- Under a round stainless hot plate at up to 320 °C, this part evens out the heat of a flat 600 W heater.
- Positions are from the plate's axis, angles from +x.
- Above: the plate's 1 mm skin, flat over 127 mm. Below: the heater, 120 mm across.
- Eight M4 studs hang from the skin, each with a weld collar 5.5 mm across and 0.8 mm high. One is central; seven are at 52 mm radius, at 30, 45, 135, 150, 225, 270 and 315°.
- Two M3 temperature sensors enter from below at x = 44, y = ±5. Their threaded tips are 2.5 mm long.
- At 30, 150 and 270° a 9 mm washer bears from below. One may carry 200 N.
- Magnets turning 13 mm below must drag a stirring bar above the plate.
- Thickness: 3.2 mm at most, or the clamp nuts run out of stud.
- Yearly need: 10,000.

Stainless skin conducts heat poorly sideways, so the spreader must do it, in little height and without shorting the magnets' field. Aluminium 1050 is non-magnetic. At 3 mm it carries 220 × 3 / (16 × 1) = about 40 times as much heat sideways as the skin.

- **Disc.** 120 mm across covers the heater and stays on the skin's flat.
- **Thickness.** 3 mm holds the sensors' 2.5 mm tips and keeps them 0.5 mm off the skin.
- **Stud holes.** All eight are 6 mm, which clears the weld collars by 0.25 mm all round. Heated by 300 K, aluminium outgrows the skin by 6 × 10⁻⁶ × 300 × 52 = 0.1 mm at the outer studs, so nothing binds.
- **Bearing.** 200 N under one washer is 200 / 35 = 5.7 MPa. Heat takes the temper out of this alloy, so the hot load has to be tested.
- **Making.** The disc is pierced and blanked, then tapped M3 for the sensors. The narrowest web is 5 mm, at the rim.

The part in CadQuery (millimetres):

```python
"""Heat spreader. Laid into the skin with boron nitride paste; the sensors are screwed into it."""

from math import cos, radians, sin
import cadquery as cq


def polar(r, angle):
    return r * cos(radians(angle)), r * sin(radians(angle))


STACK_D = 120
SPREADER_T = 3
STUD_R = 52
STUDS = [polar(STUD_R, angle) for angle in (30, 150, 270)]  # these carry the plate
CLAMPS = [(0, 0)] + [polar(STUD_R, angle) for angle in range(45, 360, 90)]  # these press skin, spreader and heater together
FEED_R = 44
FEED_PITCH = 10
SENSOR_THREAD = 3
SENSORS = [(FEED_R, side * FEED_PITCH / 2) for side in (1, -1)]

result = (
    cq.Workplane("XY")
    .circle(STACK_D / 2)
    .extrude(SPREADER_T)
    .faces(">Z")
    .workplane()
    .pushPoints(CLAMPS + STUDS)
    .hole(6)
    .pushPoints(SENSORS)
    .hole(SENSOR_THREAD)
)
```
